- Two folding wire handles must hinge on the thin wall of a camping pot. This part holds both and passes their load into the wall.
- Datum: the pot's axis, and the part's own mid-height.
- Pot: titanium, 0.38 mm thick, 48 mm outside radius. It may not be pierced. The wall curves out into a ledge from 24.6 mm above mid-height.
- Handles: 2.8 mm round wire. The two ends of each point at each other on an upright axis, 49.55 mm from the pot's axis and 7.5 degrees to either side of the middle.
- The legs of each handle are 45.9 mm apart between centres and turn into the axis on a 2.8 mm centre-line radius. These bends must seat on the bearing's ends, without end float.
- Folded, the wires pass the part's upper outer corners about 0.8 mm off the wall.
- Load: 30 N upward in all, with 57 N pulling outward on the upper wire ends.
- Flame, steam, salt.
- 30,000 a year.

With no holes allowed, the part is welded on, so it is titanium like the wall. It is one plate of 0.46 mm sheet, thin enough to pass under the folded wires.

Two upright channels, open at the back, take the wire ends with 0.15 mm of play a side. The pot's wall closes them, which saves a separate tube. The plate is 42 mm high, so the handles' bends enter the channels by 0.87 mm and wedge on the ends.

A flange on each side follows the wall and has room for three spot welds 15 mm apart, each leaving a mark 4 mm across. The upper pair takes most of the outward pull in peel.

A progressive die notches and bends the plate. For this the channel sides lean 8 degrees and the inside radii are 0.8 mm or more. The outer corners are rounded to 2.5 mm.

CAD program (OpenSCAD, mm):

```openscad
// Hinge bracket. Plate curved to the wall, with a channel for each handle. The origin lies on the pot's axis.

$fn = 96;

POT_D = 96;  // the bore takes a 90 mm gas canister
BRACKET_T = 0.46;
BRACKET_H = 42;
BRACKET_CORNER_R = 2.5;
CHANNEL_LEAN = 8;  // draft of the channels' sides
CHANNEL_ROOT_R = 0.8;  // inside
CHANNEL_CROWN_R = 1.2;  // inside
PIVOT_ANGLE = 7.5;  // to each side of the bracket's middle
FLANGE_FROM = 12;  // the angles between which a flange follows the wall
FLANGE_TO = 24;
FLANGE_EDGE = 3;  // straight, beyond that
WELD_ANGLE = 21.5;
WELD_PITCH = 15;
WELD_D = 4;
WELD_DEPTH = 0.1;
WIRE_D = 2.8;
PIN_PLAY = 0.15;  // a side, for a pressed and welded channel
POT_R = POT_D / 2;
PIVOT_R = POT_R + PIN_PLAY + WIRE_D / 2;
CHANNEL_R = WIRE_D / 2 + PIN_PLAY;

BEND_STEPS = 24;  // facets in each bend
eps = 0.01;

function polar(radius, angle) = radius * [cos(angle), sin(angle)];

// Corners and bend radii of the bracket's back, from its middle over one channel to the flange's edge.
function bracket_path() =
    let (
        crown = polar(PIVOT_R, PIVOT_ANGLE) + [CHANNEL_R, 0],
        half_crown = [0, CHANNEL_R * tan(45 - CHANNEL_LEAN / 2)],
        inner_root = crown - half_crown - polar((crown.x - POT_R) / cos(CHANNEL_LEAN), CHANNEL_LEAN),
        to_flange = POT_R - (crown + half_crown) * polar(1, FLANGE_FROM),
        outer_root = crown + half_crown + polar(to_flange / cos(FLANGE_FROM + CHANNEL_LEAN), -CHANNEL_LEAN),
        bow = polar(POT_R / cos((FLANGE_TO - FLANGE_FROM) / 2), (FLANGE_FROM + FLANGE_TO) / 2),
        edge = polar(POT_R, FLANGE_TO) + polar(FLANGE_EDGE, FLANGE_TO + 90),
        root_r = CHANNEL_ROOT_R + BRACKET_T
    )
    [[[POT_R, 0], inner_root, crown - half_crown, crown + half_crown, outer_root, bow, edge],
     [root_r, CHANNEL_CROWN_R, CHANNEL_CROWN_R, root_r, POT_R]];

// Points of the path with its bends, moved out by the thickness.
function bend_points(corners, radii, thickness = 0) =
    let (
        last = len(corners) - 1,
        along = [for (i = [0 : last - 1])
            let (d = corners[i + 1] - corners[i]) atan2(d.y, d.x)]
    )
    concat(
        [corners[0] + polar(thickness, along[0] - 90)],
        [for (i = [0 : len(radii) - 1])
            let (
                turn = along[i + 1] - along[i],
                radius = sign(turn) * radii[i],  // negative in a bend to the right
                run = radius * tan(turn / 2),
                centre = corners[i + 1] - polar(run, along[i]) - polar(radius, along[i] - 90)
            )
            for (step = [0 : BEND_STEPS])
                centre + polar(radius + thickness, along[i] - 90 + turn * step / BEND_STEPS)],
        [corners[last] + polar(thickness, along[last - 1] - 90)]
    );

path = bracket_path();
back = bend_points(path[0], path[1]);
front = bend_points(path[0], path[1], BRACKET_T);

module profile() {
    for (side = [0, 1])
        mirror([0, side])
            polygon(concat(back, [for (i = [len(front) - 1 : -1 : 0]) front[i]]));
}

// What rounding takes off the upper corner of the flange at +y
module corner_cut() {
    rotate(FLANGE_TO)
        translate([POT_R - eps, FLANGE_EDGE - BRACKET_CORNER_R, BRACKET_H / 2 - BRACKET_CORNER_R])
            rotate([90, 0, 90])
                linear_extrude(BRACKET_T + 2 * eps)
                    difference() {
                        square(BRACKET_CORNER_R + eps);
                        circle(BRACKET_CORNER_R);
                    }
}

module bracket() {
    difference() {
        linear_extrude(BRACKET_H, center = true)
            profile();
        for (side = [0, 1], end = [0, 1])
            mirror([0, side, 0])
                mirror([0, 0, end])
                    corner_cut();
    }
}

dish_r = pow(WELD_D, 2) / (8 * WELD_DEPTH);

// Cap of a sphere, with its lowest point at the origin
module dish() {
    rotate_extrude()
        intersection() {
            translate([0, dish_r])
                circle(dish_r, $fn = 720);
            square([WELD_D, 2 * WELD_DEPTH]);
        }
}

difference() {
    bracket();

    // Six marks that the welding electrodes leave
    for (side = [-1, 1], row = [-1, 0, 1])
        rotate(side * WELD_ANGLE)
            translate([POT_R + BRACKET_T - WELD_DEPTH, 0, row * WELD_PITCH])
                rotate([0, 90, 0])
                    dish();
}
```
